Hinges and struts on a folding camera turn on this pivot, seven to a camera and 1,400 a year. It joins two brass plates, each 1.5 mm thick, for good. Taking the face between the plates as datum, the fixed plate has a 3 mm hole, countersunk to 4.4 mm on its far side, where nothing may stand out because wood or another plate lies there. The moving plate has a 4 mm reamed hole, and on it lies a wave washer, 4.3 x 9 mm, that needs 0.6 mm of height. The joint must turn by hand without rocking. Lifting the folded camera puts up to 20 N across one pivot.

If a plain rivet were hammered tight, it would squeeze the moving plate. A shoulder avoids that: a neck of 3.97 mm, 2.1 mm long, stands on the fixed plate and leaves exactly 1.5 mm for the moving plate and 0.6 mm for the washer. The play in the hole is 0.03 mm, and the washer takes out the rocking.

The 3 mm tail passes through the fixed plate and is peened into its countersink, flush with the back. The program draws it as peened. I turn it straight, 3 mm across and 1.9 mm long, because the countersink takes 2.7 mm³ more than the bare hole, and 2.7 / 7.1 = 0.4 mm of extra tail fills it. Across the tail, 20 N gives 20 / 7.1 = 3 MPa in shear. With the load halfway along the neck, bending adds 20 x 1.05 / 2.65 = 8 MPa.

The head is 6.5 mm across, enough to cover the washer's bore, and 1.3 mm high with a bevelled crown. I turn it from C260 brass, which is soft enough to peen, and plate it before fitting.

The part in FreeCAD (millimetres):

```python
"""Rivet. A shoulder rivet: one plate turns on its neck under a wave washer, and its tail is peened flush into the other.

Drawn as fitted: before peening the tail is straight, 3 mm across and 1.9 mm long."""

import FreeCAD as App
import Part
from FreeCAD import Vector

PLATE_T = 1.5
PIVOT_PIN = 3.97
WASHER_ROOM = 0.6
RIVET_D, RIVET_SINK, RIVET_HEAD, RIVET_HEAD_H, RIVET_NECK, RIVET_CROWN = 3, 4.4, 6.5, 1.3, PLATE_T + WASHER_ROOM, (1.5, 0.7)


def turned(*outline):
    """A round piece from its (radius, z) outline."""
    points = [Vector(radius, 0, z) for radius, z in outline]
    face = Part.Face(Part.makePolygon(points + points[:1]))
    return face.revolve(Vector(0, 0, 0), Vector(0, 0, 1), 360)


r, neck, head, top = RIVET_D / 2, PIVOT_PIN / 2, RIVET_HEAD / 2, RIVET_NECK + RIVET_HEAD_H

result = turned((0, -PLATE_T), (RIVET_SINK / 2, -PLATE_T), (r, RIVET_SINK / 2 - r - PLATE_T), (r, 0), (neck, 0),
                (neck, RIVET_NECK), (head, RIVET_NECK), (head, top - RIVET_CROWN[1]), (head - RIVET_CROWN[0], top), (0, top))
Part.show(result)
```
